Job: join a gantry bridge's bracket to the small table of a slide's carriage. The bracket's screws lie outside the table, so they can't go straight in.

Origin is the middle of the table's top; y runs along the rail.

Table: 62 across by 48 along. M5 threads at x ±24, y ±15. Two 4 mm dowels stand up 6 mm at x ±24, y 0. Around the table, 0.3 mm lower, lies a thin plastic cover that no screw may touch.

Bracket: its flat foot, 10 mm thick, reaches from y −41 to 42. M6 × 18 screws come down through it at x ±23.5, y ±34, and it is located by two 4 mm dowels at x 0, y ±34, which enter it by 6 mm.

The joint carries 120 N down and 20 N m tipping forwards. Both joints must repeat after dismantling. We build 300 a year.

A flat plate between the two patterns is enough: 6061-T6, 75 by 84 by 10 mm, with every hole milled from the top in one clamping, so that the two sets of dowels agree.

The screws set the thickness. An M6 × 18 through a 10 mm foot enters by 8 mm, which leaves 2.3 mm before the cover. The M5 heads sit in counterbores 5.5 deep, below the bracket's foot, with 4.5 mm of plate under them.

The length of 84 covers the foot from front to back and leaves 8 mm from the M6 threads' centres to the edge.

Tipping forwards, the plate pivots on the table's edge, 39 mm from the rear M5 screws: 20,000 / 39 = 510 N, or 255 N a screw.

The table's dowels enter one hole and one slot, both 4.02 mm wide. The bracket's dowels are pressed into 3.98 mm holes.

The model, in CadQuery:

```python
"""Right spacer."""

import cadquery as cq

CLEAR = {2.5: 2.9, 3: 3.4, 4: 4.5, 5: 5.5, 6: 6.6}
CAP_SEAT = {4: (8, 4.4), 5: (9.5, 5.5)}  # counterbores for ISO 4762 heads
LEAD_IN = 0.5
TIGHT = -0.02
EASY = 0.02
DOWEL_SLOT = 2
SLIDE_W = 75
TABLE_HOLES = (48, 30)
SPACER_L, SPACER_T, FOOT_ROWS = 84, 10, 68
BOLT_PITCH = 47

plate = (
    cq.Workplane("XY")
    .box(SLIDE_W, SPACER_L, SPACER_T, centered=(True, True, False))
    .edges("|Z")
    .fillet(0.5)
)

# table screws
plate = (
    plate.faces(">Z")
    .workplane(origin=(0, 0, SPACER_T))
    .rarray(*TABLE_HOLES, 2, 2)
    .cboreHole(CLEAR[5], *CAP_SEAT[5])
)

# bracket threads
plate = plate.rarray(BOLT_PITCH, FOOT_ROWS, 2, 2).hole(6)

# hole for the table's dowel
plate = plate.pushPoints([(TABLE_HOLES[0] / 2, 0)]).cskHole(
    4 + EASY, 4 + EASY + 2 * LEAD_IN, 90
)

# slot for the table's dowel
plate = (
    plate.pushPoints([(-TABLE_HOLES[0] / 2, 0)])
    .slot2D(DOWEL_SLOT + 4 + EASY, 4 + EASY)
    .cutThruAll()
)

# dowel holes
plate = plate.pushPoints([(0, -FOOT_ROWS / 2), (0, FOOT_ROWS / 2)]).cskHole(
    4 + TIGHT, 4 + TIGHT + 2 * LEAD_IN, 90
)

result = plate
```
